A drone's rotor boom is a square carbon tube, 20 × 20 mm with 1 mm walls. M4 bolts hang it under the wing, and tightening them must not crush it. This part goes into the tube at each bolt and takes the bolt's thread.

Measure z upward from the tube's lower outer face. The lower wall has a 7.1 mm hole, the upper wall a 4.5 mm hole. The bolt has a locking patch on its thread and comes from above, out of a metal sleeve that stands on the tube's top, and its tip reaches down to z 9. Preload is about 1,200 N, and flight adds up to 100 N. The part goes in from below, where there is free space, and must be held with a spanner while the bolt is turned. It is glued in place and stays there when the boom is taken off. Vibration, outdoor use. 1,600 a year.

The preload must not run through the tube's hollow height. A solid post inside, ending right under the upper wall, leaves only that 1 mm wall between post and sleeve.

So the shank is 7 mm in diameter and 19 mm long, from the tube's lower face to the underside of its upper wall. Its end, chamfered by 0.3 mm, bears on a ring from 4.5 to 6.4 mm: 1,200 N over 16 mm² is 74 MPa. Aluminium 6061-T6 carries that and is light. Bare, it would corrode against the carbon outdoors, so it is anodised before it is glued in.

The bore is tapped M4 right through. The bolt engages over 10 mm, two and a half diameters, which is plenty in aluminium.

Below the tube is a hexagon, 12 mm across flats and 2.5 mm thick. It holds the spanner and also supports the tube's lower wall. Turned from 12 mm hexagon bar, it needs no milling.

The part in CadQuery (millimetres):

```python
"""Boom bush."""

import math

import cadquery as cq

BOOM = 20
BOOM_WALL = 1
BUSH_D, BUSH_FLATS, BUSH_RIM = 7, 12, 2.5

rim = (
    cq.Workplane("XY")
    .polygon(6, BUSH_FLATS / math.cos(math.pi / 6))
    .extrude(-BUSH_RIM)
)

bush = (
    cq.Workplane("XY")
    .circle(BUSH_D / 2)
    .extrude(BOOM - BOOM_WALL)
    .faces(">Z")
    .edges()
    .chamfer(0.3)
    .union(rim)
    .faces(">Z")
    .workplane(origin=(0, 0, 0))
    .hole(4)
)

result = bush
```
